A ball launcher's head is turned by hand in 45° steps to choose the direction of spin. The player reads the setting from a marked ring round the muzzle. Datum: the bore's axis and the muzzle's flat front face.

- Muzzle: an octagon with rounded corners, 69.6 mm across flats at the face; its front edge is rounded by 2.6 mm, which leaves the face flat over 64.5 mm; the bore is 44 mm at the face. Balls of up to 40.6 mm leave through it, and nothing may reach into the bore.
- Fixing points: one opening to the left and one to the right, each 6.4 mm wide and 25.9 to 28.8 mm from the axis. Behind each, along its outer side, a ledge ends 8 mm behind the face.
- A mark every 45°, lasting as long as the machine.
- No load but handling and the odd ball.
- 4,000 a year, fitted by hand from the front.

Marks that must last are best part of the piece, so eight ticks are moulded 0.4 mm deep, where print would wear off. ABS suits this, and it also bends enough for snap hooks, so the ring needs no screws.

The ring turns with the head, so with eight ticks alike it would look the same at every step and not show the setting. One of the two ticks midway between the hooks is therefore 3 mm wide, and the other seven ticks are 1.2 mm. The ring also snaps on half a turn round, so it must be fitted with the wide tick at the top of the upright head.

The ring is 44 mm inside, flush with the bore, and 65 mm outside, which leaves a margin of 2.3 mm to the octagon's flats. There its rim stands 0.25 mm out over the rounded edge, with a gap of only 0.01 mm under it. It is 2.5 mm thick with bevelled edges.

Two hooks, 6 mm wide and 1.2 mm thick, pass through the openings and catch behind the ledges with 0.2 mm to spare. Each barb overlaps its ledge by about 0.45 mm. Bending the hook that far over 8.2 mm strains it by 1.5 × 1.2 × 0.45 / 8.2² = 1.2%, which ABS takes at fitting. The hooks' ends are tapered to find their way in.

The barbs face outward, across the mould's opening, so each has a slide.

The model, in FreeCAD:

```python
"""Dial ring. The spin dial, with a tick every 45 degrees, the top one wide; two hooks snap it on the muzzle."""

import FreeCAD as App
import Part
from FreeCAD import Vector

ROLL_STEP = 45
MUZZLE_D = 44
DIAL_D = 65
DIAL_T = 2.5
HOOK_R, HOOK_W, HOOK_T, HOOK_L, HOOK_BARB = 27.5, 6, 1.2, 8, 0.6  # snap hooks of the dial


def outline(points):
    """A polygon of radii and heights, upright in the XZ plane."""
    corners = [Vector(x, 0, z) for x, z in points]
    return Part.Face(Part.makePolygon(corners + corners[:1]))


def turned(profile):
    """The solid of revolution about z of a profile of radii and heights."""
    return outline(profile).revolve(Vector(0, 0, 0), Vector(0, 0, 1), 360)


r, catch = HOOK_R + HOOK_T, -HOOK_L - 0.2
ring = turned([(MUZZLE_D / 2, 0), (DIAL_D / 2, 0), (DIAL_D / 2, DIAL_T - 1.2), (DIAL_D / 2 - 1.2, DIAL_T), (MUZZLE_D / 2 + 1.2, DIAL_T), (MUZZLE_D / 2, DIAL_T - 1.2)])

tick_r = (MUZZLE_D + DIAL_D) / 4
tick = Part.makeBox(5.5, 1.2, 0.4, Vector(tick_r - 5.5 / 2, -1.2 / 2, DIAL_T - 0.4))
for angle in range(0, 360, ROLL_STEP):
    if angle != 90:
        ring = ring.cut(tick.rotated(Vector(0, 0, 0), Vector(0, 0, 1), angle))
# the wide tick, at the top of the upright head
ring = ring.cut(Part.makeBox(3, 5.5, 0.4, Vector(-3 / 2, tick_r - 5.5 / 2, DIAL_T - 0.4)))

profile = outline([(HOOK_R, 0), (r, 0), (r, catch), (r + HOOK_BARB, catch), (r + HOOK_BARB, catch - 0.5), (r - 0.2, catch - 2.5), (HOOK_R + 0.2, catch - 2.5)])
hook = profile.translated(Vector(0, -HOOK_W / 2, 0)).extrude(Vector(0, HOOK_W, 0))

result = ring.multiFuse([hook, hook.mirror(Vector(0, 0, 0), Vector(1, 0, 0))]).removeSplitter()
Part.show(result)
```
